A DIN-rail circuit breaker lies on its side behind a thin panel, with its nose through a cut-out. It needs a support that hangs on the panel alone. The datum is on the panel's back, under the middle of the breaker.

- Breaker: 27 mm high in this position, 80 mm wide, 0.18 kg.
- Its foot grips two rail lips 35 mm apart over their outer edges and 1.5 mm thick. Their front face must lie 62.5 mm behind the panel. The breaker reaches 5.5 mm past that face, and its lower edge there is bevelled 1.4 mm between the hooks.
- Panel: two M3 screws from the front, at x = -18.5 and 30.5, both 11 mm below the breaker. Their nuts must be captive.
- A hand may push the breaker's nose backward with 50 N. The cut-out takes sideways forces.
- A steel plate stands 71.8 mm behind the panel.
- Indoor use; 200 packs a year with one each.

The breaker's foot fixes the sheet at 1.5 mm, since its lips have that thickness. The bracket is therefore cut by laser from 1.5 mm galvanised steel and folded twice, with no separate rail.

A shelf runs back under the breaker. At its end a tongue folds up, 35 mm wide and 27 mm high, and its two edges are the rail lips. The fold's inner radius of 1.5 mm has room in the bevel of the breaker's lower edge. At the front a flange folds down 19 mm against the panel. It has 4.2 mm holes for pressed-in M3 nuts.

A 50 N push acts half way up the breaker. At the foot of the tongue it gives about 50 x 14 = 700 N mm, or 53 MPa. At the screws the lever is 24.5 mm, and the flange, 62 mm wide less two holes, bears about 61 MPa.

The flange and shelf are offset to one side, so that both screws lie 6.5 mm from an edge. The tongue's back is 64 mm behind the panel, 7.8 mm short of the steel plate. The breaker itself reaches back to 68 mm, which leaves 3.8 mm.

The part in build123d (millimetres):

```python
"""Breaker bracket. Shelf under the breaker; its upright has the 35 x 1.5 lips of a deep DIN rail. Origin on the panel, under the breaker"""

from build123d import *

CLINCH_NUT = {3: (6.3, 1.5, 4.2), 4: (7.9, 2, 5.4)}  # body, height, shank
PANEL_T = 2
BREAKER = (-50, 386.5)
BREAKER_W = 27
BREAKER_PROUD = 3.5
DIN_DEPTH = 68
DIN_W = 35
BRACKET_T, BRACKET_W, BRACKET_DROP = 1.5, 62, 19
BRACKET_SCREWS = ((-68.5, 362), (-19.5, 362))
BRACKET_Z = BREAKER[1] - BREAKER_W / 2
BRACKET_DEPTH = DIN_DEPTH - BREAKER_PROUD - PANEL_T
BRACKET_KNEE = BRACKET_DEPTH - 8
BRACKET_HOLES = [(x - BREAKER[0], z - BRACKET_Z) for x, z in BRACKET_SCREWS]
BRACKET_LEFT = (BRACKET_HOLES[0][0] + BRACKET_HOLES[1][0] - BRACKET_W) / 2


def bent_section(points, thickness, radius):
    """Section of a bent sheet whose middle line has these corners."""
    with BuildSketch() as section:
        with BuildLine():
            FilletPolyline(*points, radius=radius + thickness / 2)
        trace(line_width=thickness)
    return section.sketch


middle = BRACKET_T / 2
shelf = bent_section([(middle, -BRACKET_DROP), (middle, -middle), (BRACKET_KNEE, -middle)], BRACKET_T, BRACKET_T)
upright = bent_section([(BRACKET_KNEE, -middle), (BRACKET_DEPTH + middle, -middle), (BRACKET_DEPTH + middle, BREAKER_W)], BRACKET_T, BRACKET_T)
with BuildPart() as bracket:
    extrude(Plane.YZ.offset(BRACKET_LEFT) * shelf, amount=BRACKET_W, dir=(1, 0, 0))
    extrude(Plane.YZ * upright, amount=DIN_W / 2, both=True)
    with BuildSketch(Plane.XZ):
        with Locations(BRACKET_HOLES):
            Circle(CLINCH_NUT[3][2] / 2)
    extrude(amount=-BRACKET_T, mode=Mode.SUBTRACT)

result = bracket.part
```
